A robotic mower needs a trim panel for its right flank, between the top cover and the body shell. Measured from the rear axle's middle at ground level, it sits on three flat seats with 3.9 x 13 tapping screws from below: 300 ahead, 116 out and 188 up; 150, 103 and 213; 52, 97 and 226. The top cover's edge runs along its inner side, 78 mm out at the rear and about 89 at 260 ahead. A handle begins 17.5 ahead. The shell's deck lies under its outer edge and reaches 197 out. At the rear it meets a round wheel arch, whose skin, 146 out, has a radius of 161 about a point 18 behind and 82 up. It sees sun, hose water and a hand's push, and 20,000 are needed a year.

Sun and a visible face decide for ASA, moulded in its final colour with a 2.5 mm wall. The panel slopes down from the top cover to a shoulder, drops into a scoop and runs out to the deck. The steep side of the scoop leans by 5° or more, so the panel leaves a plain two-part mould.

Three 8 mm bosses hang from the skin down to the seats. They point along the draw and need no slides. Only the outer side and the front tip have a rim. The inner side stays open and keeps about 1 mm from the cover's edge as far as 260 ahead, which lets the parts vary a little without rubbing. Farther ahead it swings away from the cover, and the gap grows to 7 mm at 345 ahead.

The lower edge follows the shell with a gap of 0.3 mm. At the rear the panel runs 1.5 mm in under the arch's skin, so the joint shows no slit.

The model, in build123d:

```python
"""Right side panel."""

import functools
import math
from build123d import *

SKIN = 2.5  # wall of the covers
SHELL = 2.8  # wall of the body shell, bumper and handle
BOSS = 8
PILOT = 3.2
NOSE = [(-325, 199.5, 110), (-398, 162, 200), (-460, 107, 72), (-482.5, 0, 360)]
FLARE = [(-96, 201, 0), (-153, 197, 10), (-187, 181, 12)]
PLATFORM = 196
DECK = [  # rim, foot of the swell, edge of the platform
    ((-90, 197, 124), (-90, 160, 150), (-90, 88)), ((-150, 197, 128), (-150, 164, 151), (-150, 88)),
    ((-195, 182, 142), (-195, 167, 151.5), (-195, 88)), ((-241, 189, 145), (-238, 172, 152.5), (-235, 88)),
    ((-292, 195, 146), (-286, 177, 153), (-275, 90)), ((-340, 191, 147), (-320, 168, 154), (-308, 92)),
    ((-378, 175, 147.5), (-348, 151, 156), (-334, 94)), ((-415, 150, 148), (-374, 130, 158), (-354, 95)),
    ((-451, 117, 148), (-398, 104, 162), (-367, 89)), ((-466, 88, 148), (-414, 76, 168), (-371, 72)),
    ((-475, 46, 148), (-423, 40, 171), (-372, 39)), ((-477, 0, 148), (-425, 0, 171), (-372, 0))]
SWELL = [(-414, 108, 152), (-399, 103, 168.5), (-384, 100.5, 180), (-367, 99, 190.5), (-347, 98.5, 200), (-331, 98, 203), (-319, 97, 186)]  # crest under the panel's tip
HOOD = [(-410, 251.3, 74, 248.6, 93, 216.5, 95, 196.4), (-371, 252.2, 74, 249.4, 92.5, 219.5, 94.8, 196.6), (-350, 252.6, 74, 249.8, 92, 221.5, 94.6, 199),
        (-320, 253.2, 74, 250.4, 91, 225, 93.4, 209), (-280, 254, 74, 251.2, 89, 229.5, 90.8, 219), (-240, 254.8, 74, 252, 86.5, 234, 87.7, 226),
        (-200, 255.6, 74, 252.7, 84.5, 238, 85.3, 231.5), (-150, 256.5, 74, 253.6, 82, 243, 82.6, 237), (-100, 257.3, 74, 254.5, 79.8, 248, 80.3, 242),
        (-50, 258, 74, 255.3, 78, 251.5, 78.5, 245.5), (-10, 258.4, 74, 255.7, 77.2, 253, 77.7, 247.5)]
SEAM_X = -17.5  # top cover and side panels end here, stop bar and handle begin
PANEL = [(-395, 90, 174, 104, 167, 108, 164.5, 114, 160.5, 122, 155), (-380, 95, 186, 108, 176.5, 112, 173.5, 116, 170.5, 121, 166),
         (-368, 96, 195, 112, 181.5, 116, 178, 121, 174, 128, 168), (-350, 96, 205, 120, 185.5, 124, 182, 131, 175, 141, 164.5),
         (-320, 94.5, 215, 132, 186, 136, 182.5, 150, 171.5, 164, 160), (-285, 92, 223.5, 139.5, 185.5, 142.5, 182, 162, 169.5, 176, 158.5),
         (-260, 90, 228, 133, 196, 139, 181, 160, 169, 174, 158), (-230, 88, 232, 130, 203, 137, 180, 156, 168.5, 171, 157.5),
         (-188, 85.5, 236.5, 127, 212, 133, 179, 150, 168, 166, 157), (-130, 82.5, 242.5, 123, 222.5, 129, 177, 143, 167.5, 162, 156),
         (-80, 80.5, 247, 119.5, 231.5, 127, 176, 140, 167, 160, 155), (-17, 79, 251.5, 116, 241.5, 122, 176, 138, 167, 158, 155),
         (20, 79, 253, 114.6, 245, 119, 176, 136, 167, 156, 155), (60, 72, 254, 109, 247, 113, 176, 132, 167, 152, 155)]
PANEL_EDGE = [(SEAM_X - 0.3, 158, 0), (-111, 160.5, 0), (-300, 180, 70), (-376, 123, 30), (-387.5, 105, 9), (-345, 101.5, 100)]
PANEL_SCREWS = [(-300, 116, 188), (-150, 103, 213), (-52, 97, 226)]
ARCH = [(108, 14, 50, 193.5), (128, 15, 63, 180), (146, 18, 82, 161), (168, 21, 99, 140)]


def whole(half):
    """A right half and its mirror image as one outline, anticlockwise."""
    return [*half, *((x, -y, *more) for x, y, *more in half[::-1] if y)]


def inset(points, by):
    """An anticlockwise outline moved inward, with its corner radii."""
    moved = []
    for a, p, b in zip([points[-1], *points], points, [*points[1:], points[0]]):
        u, v = Vector(p[0] - a[0], p[1] - a[1]).normalized(), Vector(b[0] - p[0], b[1] - p[1]).normalized()
        way = Vector(-u.Y - v.Y, u.X + v.X) / (1 + u.dot(v))
        radius = max(p[2] - math.copysign(1, u.cross(v).Z) * by, 0.3) if len(p) > 2 and p[2] else 0
        moved.append((p[0] + way.X * by, p[1] + way.Y * by, radius))
    return moved


def outline(points, z=0, by=0):
    """Lines and corner arcs round the points, at a height."""
    points, corners, edges = inset(points, by), [], []
    for a, p, b in zip([points[-1], *points], points, [*points[1:], points[0]]):
        at = Vector(p[0], p[1], z)
        u, v = (Vector(a[0], a[1], z) - at).normalized(), (Vector(b[0], b[1], z) - at).normalized()
        half = math.radians(u.get_angle(v)) / 2
        reach = p[2] / math.tan(half)
        corners.append((at + u * reach, p[2] and at + (u + v).normalized() * (p[2] / math.sin(half) - p[2]), at + v * reach))
    for (start, middle, end), following in zip(corners, [*corners[1:], corners[0]]):
        if isinstance(middle, Vector):
            edges.append(Edge.make_three_point_arc(start, middle, end))
        edges.append(Edge.make_line(end, following[0]))
    return Wire(edges)


def stack(points, *levels, on=Plane.XY):
    """A ruled body through one outline at several (height, inset)."""
    return Solid.make_loft([on * outline(points, z, by) for z, by in levels], ruled=True)


def lean(length, draft):
    return abs(length) * math.tan(math.radians(draft))


def blended(points):
    """An outline whose corners are smooth blends of about their radii."""
    return Wire([Edge.make_spline([e @ 0, e @ 0.5, e @ 1], [e % 0, e % 1]) if e.geom_type == GeomType.CIRCLE else e for e in outline(points).edges()])


def turned(profile, x=0, y=0, on=Plane.XY):
    """A profile of (radius, height), or (radius, height, corner radius), revolved about an upright axis."""
    rim = Plane.XZ * blended(profile) if any(p[2:] for p in profile) else Wire.make_polygon([(r, 0, z) for r, z in profile])
    return on * (Pos(x, y) * Solid.revolve(Face(rim), 360, Axis.Z))


def boss(x, y, z0, z1, d=BOSS, hole=PILOT, on=Plane.XY):
    """A screw boss with its free end at z0."""
    grow = lean(z1 - z0, 0.55)
    return turned([(hole / 2 + 0.05, z0), (d / 2, z0), (d / 2 + grow, z1), (hole / 2 + 0.05 - grow, z1)], x, y, on)


def row_at(rows, x):
    """A table's row at x, on curves that never overshoot its values."""
    k = min(max(sum(row[0] <= x for row in rows) - 1, 0), len(rows) - 2)
    rates = [[(v - u) / (b[0] - a[0]) for u, v in zip(a, b)] for a, b in zip(rows, rows[1:])]
    slopes = [rates[0], *([2 * p * q / (p + q) if p * q > 0 else 0 for p, q in zip(a, b)] for a, b in zip(rates, rates[1:])), rates[-1]]
    step = rows[k + 1][0] - rows[k][0]
    t = (x - rows[k][0]) / step
    return [(1 + 2 * t) * (1 - t) ** 2 * a + t * (1 - t) ** 2 * step * p + t * t * (3 - 2 * t) * b + t * t * (t - 1) * step * q
            for a, b, p, q in zip(rows[k], rows[k + 1], slopes[k], slopes[k + 1])]


def evenly(rows, count, past=0):
    first, last = rows[0][0] - past, rows[-1][0] + past
    return [row_at(rows, first + (last - first) * k / (count - 1)) for k in range(count)]


def onward(a, b, length):
    """The point so far past b, on the line from a."""
    return tuple(q + (q - p) * length / math.dist(a, b) for p, q in zip(a, b))


@functools.cache
def deck_form(depth):
    """The sloping deck: a cone from the rim to the foot of the swell blends into a steeper one up to the platform."""
    columns = []
    for rim, foot, edge in DECK:
        rim, foot, edge = (Vector(x, y, z - depth * k) for (x, y, z), k in ((rim, 1.1), (foot, 1.25), ((*edge, PLATFORM), 1.3)))
        skirt = rim + (rim - foot) * (18 / (rim - foot).length)
        top = foot + (edge - foot) * ((PLATFORM - depth - foot.Z) / (edge.Z - foot.Z))
        a, b = foot + (rim - foot) * 0.4, foot + (top - foot) * 0.2
        column = Vector(skirt.X, skirt.Y, 20), skirt, (skirt + a) / 2, a, (a + 2 * foot + b) / 4, b, b + (top - b) / 3, top + (b - top) / 3, top
        columns.append([tuple(p) for p in column])
    wires = []
    for ring in map(whole, zip(*columns)):
        curve = Edge.make_spline([Vector(p) for p in ring], parameters=[float(k) for k in range(len(ring))])
        wires.append(Wire([curve, Edge.make_line(ring[-1], ring[0])]))
    return Solid(Shell([Face(wires[0]), *Shell.make_loft(wires[:2], ruled=True).faces(), *Shell.make_loft(wires[1:]).faces(), Face(wires[-1])])).fix()


@functools.cache
def shell_skin(depth):
    band = stack(whole(FLARE + NOSE), (40 - depth, depth - 1.8), (200, depth + 1))
    skin = deck_form(depth).intersect(band).solids()[0]
    if depth in (0, SHELL):
        skin = skin.fillet(SHELL / 2 if depth else 3, [e for e in skin.edges() if 120 < e.bounding_box().min.Z and e.bounding_box().max.Z < 149.5 and e.center().X < -99])
    crests = [Plane.YZ * outline([(y + 36, z - 34 - depth, 0), (y, z - 1.3 * depth, 9 - depth), (y - 32, z - 34 - depth, 0)], x) for x, y, z in SWELL]
    swell = Solid.make_loft(crests)
    return skin.fuse(swell, swell.mirror(Plane.XZ))


@functools.cache
def flank_form(depth):
    """The side panel's surface, larger than the panel."""
    sections = []
    for x, *sizes in evenly(PANEL, 30):
        upper, shoulder, floor, ledge, lower = zip(sizes[0::2], sizes[1::2])
        border = (ledge[0] + lower[0]) / 2, (ledge[1] + lower[1]) / 2 - 0.09 * math.dist(ledge, lower)
        inner, outer = onward(shoulder, upper, 12), onward(border, lower, 14)
        points = inset([(outer[0], 120), outer, border, ledge, floor, shoulder, inner, (inner[0], 120)], depth * (1.2 if x < -340 else 1.05))
        if depth == SKIN:  # the room is round behind the shoulder
            sections.append(Plane.YZ * outline([(y, z, SKIN * (k == 5)) for k, (y, z, _) in enumerate(points)], x))
        else:
            sections.append(Wire.make_polygon([(x, y, z) for y, z, _ in points]))
    return Solid.make_loft(sections)


@functools.cache
def arch_cone(depth):
    return Solid.make_loft([Wire.make_circle(r - depth, Plane((x, y, z), x_dir=(0, 0, -1), z_dir=(0, 1, 0))) for y, x, z, r in ARCH])


def panel_plan(depth):
    """Seen from above; the panel has a rim only on its outer side and round its tip."""
    inner = [(x, row_at(HOOD, x)[6] + 0.9, 0) for x in (-260, -200, -150, -100, SEAM_X - 0.3)]
    if depth:
        return [(0, 158, 0), *PANEL_EDGE[1:-1], (-352, 98, 0), (-340, 60, 0), (0, 60, 0)]
    return [*PANEL_EDGE, *inner]


@functools.cache
def panel_form(depth):
    return flank_form(depth).intersect(stack(panel_plan(depth), (140, depth - 0.8), (260, depth + 0.4))).solids()[0]


@functools.cache
def make_right_panel():
    with BuildPart() as room:
        add(panel_form(SKIN))
        add([boss(x, y, z, z + 28) for x, y, z in PANEL_SCREWS], mode=Mode.SUBTRACT)
    with BuildPart() as panel:
        add(panel_form(0))
        add(room.part, mode=Mode.SUBTRACT)
        add(arch_cone(SKIN - 1), mode=Mode.SUBTRACT)
        add(shell_skin(-0.3), mode=Mode.SUBTRACT)
    return panel.part


result = make_right_panel()
```
